Two of these, back to back, make one piston in a 25 mm bore. The plane where they meet is the datum.

Between them, centred on that plane, they hold a brittle ring magnet (20 x 10 x 5 mm), which must not be clamped, and a plastic guide band (24.9 outside, 21.1 inside, 7.8 wide), which must float. Each half carries one lip seal for a 19 mm groove floor, 3.25 mm wide, facing its own chamber.

They sit on a 6.97 mm rod spigot, between a 9.96 mm shoulder and an M6 nut, 24 mm apart. An O-ring in the spigot, 5 mm from the datum, seals each bore. The clamp force is about 2.5 kN, and 10 bar adds 491 N.

Greased bore, up to 0.8 m/s, -20 to 60 °C. The slide has two pistons, so we need 6,000 a year.

The clamp force must pass through metal and not through the magnet. Each half therefore has a hub 2.6 mm long: two make 5.2 mm, and the 5 mm magnet sits loose around them. The hub's face, after its chamfers, is 21 mm², so clamp and pressure make (2,500 + 491) / 21 = 142 MPa. That is well under the yield of 6061-T6.

A ledge 21 mm across carries the guide band. It ends 4 mm from the joint, so the band has 8 mm for its 7.8 mm width. Beyond it the half is 24.6 mm across, 0.2 mm off the bore all round, and the band touches first.

The seal groove is 3.5 mm wide and leaves a 2 mm land at the outer end. Hub, ledge, groove and bore are turned in one chucking, so they run true to each other. The parted end is then faced.

The part in CadQuery (millimetres):

```python
"""Piston half. Origin: the hub's face, where the two halves meet."""

import cadquery as cq

BORE = 25
LEAD = 0.3  # chamfer at both ends of the bore, and on the rims of hub, ledge and outer end
HALF_L, PISTON_D, PISTON_BORE = 12, 24.6, 7
HUB_D, HUB_L, LEDGE_D, LEDGE_END = 9.8, 2.6, 21, 4
PISTON_GROOVE_D = 19
PISTON_GROOVE_Z = 6.5
PISTON_GROOVE_W = 3.5


def ring(points):
    """A round piece: its (radius, z) outline revolved about z."""
    return cq.Workplane("XZ").polyline(points).close().revolve(360, (0, 0), (0, 1))


def groove(d, outside_d, z, wide):
    """The ring to cut away for a ring groove."""
    return ring([(d / 2, z), (outside_d / 2, z), (outside_d / 2, z + wide), (d / 2, z + wide)])


r, bore, ledge, hub = PISTON_D / 2, PISTON_BORE / 2, LEDGE_D / 2, HUB_D / 2
half = ring([(bore + LEAD, 0), (hub - LEAD, 0), (hub, LEAD), (hub, HUB_L), (ledge - LEAD, HUB_L), (ledge, HUB_L + LEAD), (ledge, LEDGE_END), (r, LEDGE_END),
             (r, HALF_L - LEAD), (r - LEAD, HALF_L), (bore + LEAD, HALF_L), (bore, HALF_L - LEAD), (bore, LEAD)])
half = half.cut(groove(PISTON_GROOVE_D, BORE, PISTON_GROOVE_Z, PISTON_GROOVE_W))

result = half
```
